The 868 MHz radio on a baby monitor's main board needs a cover that keeps its signals from the audio circuits around it, and that goes through the reflow oven with the board's other parts. Seen from the centre of the radio area, the cover's walls stand on a rectangular ground land with outside dimensions of 12.8 x 13.8 mm, and tracks that must not be touched cross that land 3 mm to each side of the middle of every wall. There is 4 mm of free height above the board, no load beyond handling, and a need for 30,000 a year.

Sheet steel DC01, 0.3 mm thick, is stiff enough for handling, and a tin coat lets it solder. At 30,000 a year a progressive die pays, so the can is one blank with four folded walls.

It stands 2.5 mm high, which leaves 2.2 mm inside for the radio's parts. The corners stay open, so each wall folds freely and nothing has to be drawn. The bends have a 0.3 mm inside radius, equal to the sheet.

Each wall has two notches in its foot, 2 mm wide and 0.5 mm high, 3 mm to each side of its middle, where the tracks pass. Two opposite walls are split by a 2.6 mm slot, where the can hangs on its strip until it is cut off. A 1.5 mm hole in the top vents the can in the oven, and it also serves the die as its pilot.

The part in CadQuery (millimetres):

```python
"""Shield can, drawn upside down: its top lies at Z = 0 and its walls' feet, which stand on the board, are at Z = 2.5."""

import cadquery as cq

CAN = (12.8, 13.8, 2.5)
CAN_T = 0.3
CAN_BEND_R = 0.3
CAN_VENT_D = 1.5
CAN_SLOT, CAN_NOTCH, CAN_NOTCH_PITCH = 2.6, (2, 0.5), 6

length, width, height = CAN
corner = CAN_BEND_R + CAN_T


def channel(plane, across, along):
    """A floor with two walls bent up from it."""
    flat = across - 2 * corner
    return (
        cq.Workplane(plane)
        .moveTo(-across / 2, height)
        .vLineTo(corner)
        .tangentArcPoint((corner, -corner))
        .hLine(flat)
        .tangentArcPoint((corner, corner))
        .vLineTo(height)
        .hLine(-CAN_T)
        .vLineTo(corner)
        .tangentArcPoint((-CAN_BEND_R, -CAN_BEND_R))
        .hLine(-flat)
        .tangentArcPoint((-CAN_BEND_R, CAN_BEND_R))
        .vLineTo(height)
        .close()
        .extrude(along / 2 - corner, both=True)
    )


can = channel("XZ", length, width).union(channel("YZ", width, length))

for plane in ("XZ", "YZ"):  # tracks pass under these notches
    notches = (
        cq.Workplane(plane)
        .center(0, height)
        .rarray(CAN_NOTCH_PITCH, 1, 2, 1)
        .rect(CAN_NOTCH[0], 2 * CAN_NOTCH[1])
        .extrude(width, both=True)
    )
    can = can.cut(notches)

# where the can hangs on its strip
slots = cq.Workplane("XY").rarray(length, 1, 2, 1).box(2 * corner, CAN_SLOT, 3 * height)
can = can.cut(slots)

can = can.faces("<Z").workplane(origin=(0, 0, 0)).hole(CAN_VENT_D)

result = can
```
